This part sets a pipette's dose: its height is the upper stop of the plunger rod, and 1.25 mm of height is 1 µl. Heights count from the lower face of its fixed nut.

- Nut: M8 × 1.25, 9 mm long. The part enters from below.
- Plunger rod: hexagon, 4.0 mm across flats. It slides 15.5 mm through the part and also turns it.
- A 7 mm clip on the rod bears on the part's lower end, which stands at −2.25 at 10 µl.
- Range: 10 down to 0.5 µl, 9.5 turns, with a firm stop 0.25 mm beyond each end. A DIN 6799 clip, size 6, may be fitted above the nut.
- Room: 10.4 mm across below the nut, 14 mm above.
- A spring pushes the rod up against it with at most 8.5 N; setting torque is at most 40 N·mm.
- Steam at 121 °C, repeatedly.
- Output: 10,000 a year.

Any wear or wobble here goes into the dose, so the screw is metal: free-cutting brass, turned and threaded in one piece, then nickel plated against steam. When the rod rests against it, the rod's spring pushes it upward, which keeps the same thread flanks in contact and takes the thread's play out of the upper stop.

It is hollow so that the rod can pass. Most of the bore is round, 4.8 mm, and clears the rod's 4.6 mm corners. Only the top 10 mm is a hexagon, 4.05 mm across flats, because a short hexagon is easier to broach.

A 9.6 mm flange under the nut and a clip above it end the travel. From flange to clip groove is 21.4 mm; less the 9 mm nut, that leaves 12.4 mm, which is 9.5 turns (11.9 mm) plus 0.25 mm at each end. The flange also gives the rod's clip a broad flat face.

A 2 mm wide relief behind the flange lets the threading tool run out.

The part in CadQuery (millimetres):

```python
"""Volume screw. Its origin lies at its lower end, which at 10 microlitres stands 2.25 below the nut's lower face."""

from math import cos, radians, tan
import cadquery as cq

SCREW_D = 8
LEAD = 1.25
TURNS, OVERRUN = 9.5, 0.25  # the screw runs 0.25 mm past each end of the scale
SCREW_AF = 4.05
SCREW_CLIP = (6, 12, 0.7)  # DIN 6799 6
NUT_L = 9
FLANGE_D, FLANGE_T, SCREW_L, SCREW_BORE, SCREW_HEX_L = 9.6, 2, 26, 4.8, 10
RELIEF_D = 6.4
RELIEF_W = 2
GROOVE_W = 0.8
SCREW_GROOVE = FLANGE_T + NUT_L + TURNS * LEAD + 2 * OVERRUN


def turned(*points):
    """The outline (radius, height) revolved about z."""
    return cq.Workplane("XZ").polyline(points).close().revolve(360, (0, 0, 0), (0, 1, 0))


def hexagon(across, z0, z1):
    return cq.Workplane("XY", origin=(0, 0, z0)).polygon(6, across / cos(radians(30))).extrude(z1 - z0)


r, root, bore, groove = SCREW_D / 2, RELIEF_D / 2, SCREW_BORE / 2, SCREW_GROOVE
result = (
    turned((0, 0), (FLANGE_D / 2, 0), (FLANGE_D / 2, FLANGE_T), (root, FLANGE_T), (root, FLANGE_T + RELIEF_W), (r, FLANGE_T + RELIEF_W),
           (r, groove), (SCREW_CLIP[0] / 2, groove), (SCREW_CLIP[0] / 2, groove + GROOVE_W), (r, groove + GROOVE_W),
           (r, SCREW_L - r + root), (root, SCREW_L), (0, SCREW_L))
    .cut(turned((0, 0), (bore, 0), (bore, SCREW_L - SCREW_HEX_L), (0, SCREW_L - SCREW_HEX_L + bore / tan(radians(59)))))
    .cut(hexagon(SCREW_AF, 0, SCREW_L))
)
```
